A motor's rear bearing sits in an aluminium housing that warms from 20 to about 90 °C. This part goes between them, so that the bearing neither binds nor rattles.

1. Bearing: 80 outside, 18 wide. It must slide endways under a 250 N spring as the shaft grows.
2. Housing: blind pocket of 88 diameter, 23 deep, in a hub of 104 outside. Bearing and spring together take the inner 21.
3. Radial load: 750 N, in any direction.
4. The part must not turn or creep in the housing.
5. Quantity: 2,500 a year.

An aluminium seat of 80 would open by 80 x 11.4e-6 x 70 = 0.06 more than the bearing. Steel grows with it, so the liner is C45, turned from tube.

The outside is 88.08, an interference of 0.08. At 90 °C about 0.07 of that is gone, so the outside is knurled to bite into the housing. The bore is made 80.05; pressing closes it by about 0.03, which leaves a sliding fit of 0.02 at 20 °C. At 90 °C, with 0.01 of the interference left, the bore springs back to nearly 80.05 and the play grows to just under 0.05. A bare aluminium seat would reach 0.08. The smallest bearing, 79.987 outside, has 0.013 more: 0.059 in the hot liner, where a G7 seat would give it 0.053 at most. So the ring may rattle when hot, which a run at 90 °C has yet to show. If it does, the liner must be turned with stock in its bore and finished to 80.01 after pressing, which takes 0.01 off the play.

The wall is 4 mm and the length 23, the pocket's full depth, so the spring's end is guided as well. Chamfers of 0.5 at all edges lead the liner into the housing and the bearing into the liner.

CAD program (CadQuery, mm):

```python
"""Bearing liner."""

import cadquery as cq

LEAD_IN = 0.5
FRAME_AT, FRAME_LEN = 18, 206
REAR_BEARING, REAR_BEARING_AT = (40, 80, 18), 238
LINER_D, LINER_SHRINK, LINER_PLAY = 88, 0.08, 0.05  # the knurl outside is not drawn; the bore closes by 0.03 in the housing
WAVE_GAP = 3
SHIELD_AT = FRAME_AT + FRAME_LEN
HUB_FACE = 12
HUB_FLOOR = REAR_BEARING_AT + REAR_BEARING[2] + WAVE_GAP - SHIELD_AT


liner = (
    cq.Workplane("XY")
    .circle((LINER_D + LINER_SHRINK) / 2)
    .circle((REAR_BEARING[1] + LINER_PLAY) / 2)
    .extrude(HUB_FLOOR - HUB_FACE)
    .faces("|Z")
    .edges()
    .chamfer(LEAD_IN)
)

result = liner
```
